- Links the upper arm's fork to the rolling forearm of a six-axis arm with 4 kg payload.
- Datum: the hinge axis in the fork's middle plane; x runs along the forearm.
- Hinge, one side: reducer output 43.5 from the middle, 62 mm spigot, eight M4 on a 46 circle, 4 mm dowel on that circle. Peak 70 N m.
- Hinge, other side: a 60 x 78 x 10 bearing, outer face 46 from the middle.
- Forearm reducer on x: its flange seats at x = 58; body 64, twelve M3 on a 74 circle. Peak 25 N m.
- Its motor, 40 square and 95 long, lies parallel, 64 below x, and is fitted from below. Its belt is tensioned from behind.
- M8 stop bolts on both sides, radius 63.5, at 29° and 48° above x.
- A cable bundle passes from the bearing side into the forearm reducer. Its clip sits inside that wall on an M5 screw, at x = -78 and 23 above x.
- Underside, 68 below x: the motor's bracket on four M4 at x = -6 and -16, 29.5 to either side; a cover on four M4 at x = -80 and 40, 34 to either side.
- Rear: a cover plate on four M3, 64 wide by 68 high, centred 21 below x. Top: an M12 x 1 lamp at x = -44.
- Room: 95 between the fork's hubs; behind the hinge, a sweep of 143.
- 300 a year.

Two axes cross here at right angles with cables running through both, so the part is a hollow box with a bore on three of its sides. Sand casting in A356 round a single core makes that hollow directly, and 300 a year carries a pattern but not a die. Most walls are 5 to 8 mm.

The box is 92 wide, 1.5 clear of each hub. Its rear lower corner is rounded and swings at 140, inside the 143 allowed.

On the reducer side a 7.5 mm web is machined on both faces. It has a pilot 2.5 deep, and the dowel only clocks it. At 70 N m each of the eight screws carries 70/(8 x 0.023) = 380 N, which friction under an M4 can hold.

Inside the box this web is cast 74 across, 12 wider than the pilot, which leaves 9 mm behind the pilot's edge. Cast no wider than the pilot, it would be joined to the 5 mm side wall by a ring only 2.5 mm thick, and a core that shifts by 1 mm could leave 1.5. At 70 N m the shear there would be only 70000/(2 x 3.14 x 31² x 2.5) = 4.6 MPa, but side loads on the forearm would also bend this ring, between two sharp corners.

The underside is open over 134 x 48 mm for the motor. A window in the rear face lets a driver reach the motor's screw. Each M8 thread stands in a 16 mm boss inside the wall, since 5 mm would not hold it.

The model, in FreeCAD:

```python
"""Elbow."""

import FreeCAD as App
import Part
from FreeCAD import Vector
import math

PITCH = {2: 0.4, 2.5: 0.45, 3: 0.5, 4: 0.7, 5: 0.8, 6: 1, 8: 1.25, 10: 1.5, 12: 1.75}  # ISO 261 coarse
CLEAR = {2: 2.4, 2.5: 2.9, 3: 3.4, 4: 4.5, 5: 5.5, 6: 6.6, 8: 9, 10: 11}  # ISO 273 medium
LEAD_IN = 0.5  # chamfer at every seat, spigot and shaft end
DRAFT_ANGLE = 1.2  # sand castings
DRAFT = math.tan(math.radians(DRAFT_ANGLE))
STOCK = 1.5  # left on cast faces that are machined
PILOT = 2.5  # depth of the recess that centres a link on a reducer's output
FLIP = App.Placement(Vector(0, 0, 0), App.Rotation(Vector(1, 0, 0), 180))


def pos(x, y, z=0):
    return App.Placement(Vector(x, y, z), App.Rotation())


def placed(at, shape):
    return shape.transformed(at.toMatrix())


def polar(radius, angle):
    return radius * math.cos(math.radians(angle)), radius * math.sin(math.radians(angle))


def circle_of(at, pcd, count, start=0):
    """Places on a bolt circle round the z axis of at."""
    return [at * pos(*polar(pcd / 2, start + 360 * k / count)) for k in range(count)]


def spots(at, points):
    return [at * pos(*point) for point in points]


def corners(x, y):
    return [(x, y), (-x, y), (-x, -y), (x, -y)]


def facing(origin, way, x_dir):
    z_axis, x_axis = Vector(*way), Vector(*x_dir)
    return App.Placement(Vector(*origin), App.Rotation(x_axis, z_axis.cross(x_axis), z_axis, "ZXY"))


def near(y, x=0, z=0):
    return facing((x, -y, z), (0, -1, 0), (1, 0, 0))


def far(y, x=0, z=0):
    return facing((x, y, z), (0, 1, 0), (1, 0, 0))


def ahead(x, y=0, z=0):
    return facing((x, y, z), (1, 0, 0), (0, 1, 0))


def behind(x, y=0, z=0):
    return facing((x, y, z), (-1, 0, 0), (0, -1, 0))


def below(z, x=0, y=0):
    return pos(x, y, z) * FLIP


def rod(at, d, z0, z1):
    return placed(at, Part.makeCylinder(d / 2, z1 - z0, Vector(0, 0, z0)))


def cone(at, d0, d1, z0, z1):
    return placed(at, Part.makeCone(d0 / 2, d1 / 2, z1 - z0, Vector(0, 0, z0)))


def outline(circles, z, inset=0):
    """Arcs and straights, anticlockwise round circles (x, y, r); r < 0 is a hollow turn."""
    turns = [(Vector(x, y, z), r - inset) for x, y, r in circles]
    normals = [math.atan2((b - a).y, (b - a).x) - math.acos((ra - rb) / (b - a).Length) for (a, ra), (b, rb) in zip(turns, turns[1:] + turns[:1])]
    edges = []
    for k, (centre, r) in enumerate(turns):
        start, end = normals[k - 1], normals[k]
        sweep = (end - start) % math.tau if r > 0 else -((start - end) % math.tau)
        arc = [centre + Vector(math.cos(t), math.sin(t), 0) * r for t in (start, start + sweep / 2, end)]
        following, radius = turns[(k + 1) % len(turns)]
        edges.append(Part.Arc(*arc).toShape())
        edges.append(Part.LineSegment(arc[2], following + Vector(math.cos(end), math.sin(end), 0) * radius).toShape())
    return Part.Wire(edges)


def rounded_box(x0, x1, y0, y1, r):
    return [(x1 - r, y0 + r, r), (x1 - r, y1 - r, r), (x0 + r, y1 - r, r), (x0 + r, y0 + r, r)]


def lofted(at, levels):
    """A loft along the z axis of at, through levels (z, circles, inset)."""
    return placed(at, Part.makeLoft([outline(circles, z, inset) for z, circles, inset in levels], True, True))


def prism(at, circles, z0, z1):
    return placed(at, Part.Face(outline(circles, z0)).extrude(Vector(0, 0, z1 - z0)))


# Holes are (kind, d, depth, places)
def tapped(size, depth, places):
    return "tap", size, depth, places


def tapped_through(size, wall, places):
    return "tap through", size, wall, places


def passing(size, wall, places):
    return "drill", CLEAR[size], wall, places


def seat(d, depth, at):
    return "seat", d, depth, [at]


def recess(d, depth, at):
    return "recess", d, depth, [at]


def pocket(circles, depth, at):
    return "pocket", circles, depth, [at]


def flat(at):
    return "flat", 0, 0, [at]


def zero_marks(*places):
    """Dimples on two links that stand in line when their joint is at zero; the encoders are set by them."""
    return "drill", 2, 0.5, places


def drill(piece, table):
    """Cuts a piece's faces, seats and holes."""
    for kind, d, depth, places in table:
        if kind == "flat":
            piece = piece.cut(placed(places[0], Part.makeBox(400, 400, 100, Vector(-200, -200, 0))))
        elif kind == "pocket":
            piece = piece.cut(prism(places[0], d, -depth, 1))
        else:
            over = 1 if kind in ("tap through", "drill") else 0
            piece = piece.cut([rod(at, d, -depth - over, 1) for at in places])
        if kind == "tap":
            piece = piece.cut([rod(at, d - PITCH[d], -depth - 2 * PITCH[d], -depth) for at in places])
        if kind == "seat":
            piece = piece.cut([cone(at, d, d + 2 * LEAD_IN, -LEAD_IN, 0) for at in places])
    return piece.removeSplitter()


CLIP_LEG = 8
MIDDLE_CLIP = 14  # the leads fill two thirds or more of a clip on the arm, so it grips them
SIZE_20 = {"shaft": 26, "out_d": 62, "out_pcd": 46, "out_screws": 8, "out_size": 4, "pin": 4}
SIZE_17 = {"od": 84, "pcd": 74, "screws": 12, "size": 3, "body": 64, "out": 20, "length": 56.5}


def input_end(r):
    return r["out"] + 1 - r["length"]


def flange_circle(r, at):
    return circle_of(at, r["pcd"], r["screws"], 180 / r["screws"])


def output_circle(r, at):
    return circle_of(at, r["out_pcd"], r["out_screws"], 180 / r["out_screws"])


def output_pin(r, at):
    return at * pos(r["out_pcd"] / 2, 0)


def on_output(r, hub, web):
    """A link's pilot, screw holes and dowel hole; hub is the face that bears on the output."""
    dowel = ("ream", r["pin"], web + 1, [output_pin(r, hub)])
    return [seat(r["out_d"], PILOT, hub * pos(0, 0, PILOT)), passing(r["out_size"], web, output_circle(r, hub)), dowel]


PULLEY_W = 12
PULLEY_NEST = 5


def belt_level(r):
    return input_end(r) + PULLEY_NEST - PULLEY_W / 2


BIG_SUPPORT = {"od": 78, "width": 10}
SEAT_PLAY = 0.03
ELBOW_HALF = 46
J3_BOLTS_R = 63.5
J3_BOLTS_AT = (48, 29)
ELBOW_REAR, ELBOW_FRONT, ELBOW_LOW, ELBOW_TOP, ELBOW_EDGE = -123, 66, -68, 60, 6
ELBOW_PLAN = [(ELBOW_FRONT - 7, ELBOW_LOW + 6, 8), (ELBOW_FRONT - 7, ELBOW_TOP - 8, 8), (-70, ELBOW_TOP - 25, 25), (ELBOW_REAR + 8, 23, 10), (ELBOW_REAR + 8, ELBOW_LOW + 8, 10)]
J4_SEAT = 58
J3_WEB = 36
J3_WEB_D = 74  # as cast; no wider than the pilot, the web would hang on a ring 2.5 thick
ELBOW_WALL = 5
J3_HUB = near(ELBOW_HALF - PILOT)
J4_UNIT = facing((J4_SEAT, 0, 0), (1, 0, 0), (0, 0, -1))
J4_MOTOR_X = J4_SEAT + belt_level(SIZE_17) - 18.5
BELLY_WINDOW = rounded_box(-98, 36, -24, 24, 6)
BELLY_SCREWS = [(x, y) for x in (-80, 40) for y in (-34, 34)]
EAR_SCREWS = [(J4_MOTOR_X - x, y) for x in (9, 19) for y in (-29.5, 29.5)]
REAR = behind(ELBOW_REAR, 0, -21)  # a driver reaches the upper screw of the J4 motor through here, to tension its belt
REAR_WINDOW = rounded_box(-27, 27, -32, 32, 8)
REAR_SCREWS = corners(32, 34)
LAMP, LAMP_THREAD = pos(-44, 0, ELBOW_TOP), 12
STOP_BOLTS = [side(ELBOW_HALF, *polar(J3_BOLTS_R, a)) for side in (near, far) for a in J3_BOLTS_AT]
ELBOW_CLAMP = far(ELBOW_HALF, -78, 8 + MIDDLE_CLIP / 2 + CLIP_LEG)  # from here the harness runs in a slack loop to J4
J4_MARK_Y = -34
ELBOW_HOLES = [
    flat(near(ELBOW_HALF)),
    *on_output(SIZE_20, J3_HUB, ELBOW_HALF - PILOT - J3_WEB + STOCK),
    tapped(8, 13, STOP_BOLTS),
    flat(far(ELBOW_HALF)),
    seat(BIG_SUPPORT["od"] + SEAT_PLAY, BIG_SUPPORT["width"], far(ELBOW_HALF)),
    recess(58, 3, far(3 - J3_WEB)),
    recess(SIZE_17["od"] + 1, ELBOW_FRONT + 1 - J4_SEAT, ahead(ELBOW_FRONT + 1)),
    seat(SIZE_17["body"], 11, J4_UNIT),
    tapped(3, 7, flange_circle(SIZE_17, J4_UNIT)),
    flat(below(ELBOW_LOW)),
    tapped_through(4, 8, spots(below(ELBOW_LOW), BELLY_SCREWS + EAR_SCREWS)),
    flat(REAR),
    pocket(REAR_WINDOW, 8, REAR),
    tapped_through(3, 7, spots(REAR, REAR_SCREWS)),
    tapped_through(LAMP_THREAD, 7, [LAMP]),
    passing(5, ELBOW_WALL, [ELBOW_CLAMP]),
    zero_marks(*[pos(x, J4_MARK_Y, ELBOW_TOP - 0.7) for x in (0, ELBOW_FRONT - 9)]),  # of J3 and J4
]


def elbow_outside():
    flank, side = ELBOW_HALF - ELBOW_EDGE, ELBOW_HALF + STOCK
    return lofted(near(0), [(y, ELBOW_PLAN, inset) for y, inset in ((-side, ELBOW_EDGE + STOCK), (-flank, flank * DRAFT), (0, 0), (flank, flank * DRAFT), (side, ELBOW_EDGE + STOCK))])


def elbow_room():
    plan = [(J4_SEAT - 18, ELBOW_LOW + 16, 8), (J4_SEAT - 18, ELBOW_TOP - 14, 8), (-70, ELBOW_TOP - 25, 19), (ELBOW_REAR + 13, 21, 7), (ELBOW_REAR + 14, ELBOW_LOW + 16, 8)]
    room = lofted(near(0), [(y, plan, inset) for y, inset in ((ELBOW_WALL - ELBOW_HALF, 4), (-37, 0), (37, 0), (ELBOW_HALF - ELBOW_WALL, 4))])
    room = room.cut([rod(near(0), J3_WEB_D, J3_WEB - STOCK, 50), rod(far(0), 92, 33, 50), *[rod(at, 16, -19, 0) for at in STOP_BOLTS]])
    room = room.fuse([
        rod(near(0), SIZE_20["shaft"] + 3, 30, 52),
        rod(far(0), BIG_SUPPORT["od"] - 6, 30, 52),
        rod(J4_UNIT, SIZE_17["body"] - 4, -30, 12),
        prism(below(ELBOW_LOW), BELLY_WINDOW, -20, 5),
    ])
    return room.removeSplitter()


outside = elbow_outside()
room = elbow_room()

link = outside.cut(room)
result = drill(link, ELBOW_HOLES)
Part.show(result)
```
